A thin shaft links a servo's output gear to the coupling below it, which turns the position sensor and runs in the output's lower bearing. Measured from the deck, the coupling's bore is open at 1.05 and blind at −1.9, and the output gear's bore is open at 3.55 and blind at 7.1. Both bores suit a 1.0 mm shaft, and each has a flat 0.29 mm from the axis over its inner 1.4 mm, after a 0.4 mm ramp; both flats face the same way. Between them a plastic gear with a 1.02 mm bore turns freely on the shaft at 1,000 rpm. At stall the lower bearing, centred at −1.3, pushes sideways with up to 16 N. The servo works in damp air, and 60,000 are made a year.

Bending decides the material. The 16 N act 4.85 mm below the output gear's mouth, so the moment is 78 N mm. A 1.0 mm round has a section modulus of 0.098 mm³, which makes about 800 MPa. Soft stainless steel would bend, so I take grade 420, hardened, which also resists damp air and gives the free gear a hard surface to run on.

The shaft is 9 mm long and fills the distance between the two blind ends, so it also passes a push on the output down to the coupling.

Each end has a flat 1.8 mm long, 0.3 mm from the axis, on the same side. The flats carry the sensor's torque without relying on grip in plastic. Blanks are cut from wire and pointed in a header, hardened, and ground to diameter, length and flats. The 0.1 mm end chamfers help the shaft into its bores.

The part in CadQuery (millimetres):

```python
"""Sensor shaft. z = 0 is its lower end, 1.9 below the deck."""

import cadquery as cq

LEAD_IN = 0.1
SENSOR_D = 1.0
SENSOR_L = 9
SENSOR_FLAT, SENSOR_FLAT_L = 0.3, 1.8  # from the axis; at each end

flats = (
    cq.Workplane("XY")
    .pushPoints([(SENSOR_FLAT, 0, 0), (SENSOR_FLAT, 0, SENSOR_L)])
    .box(SENSOR_D, SENSOR_D, 2 * SENSOR_FLAT_L, centered=(False, True, True))
)

result = (
    cq.Workplane("XY")
    .circle(SENSOR_D / 2)
    .extrude(SENSOR_L)
    .edges("%CIRCLE")
    .chamfer(LEAD_IN)
    .cut(flats)
)
```
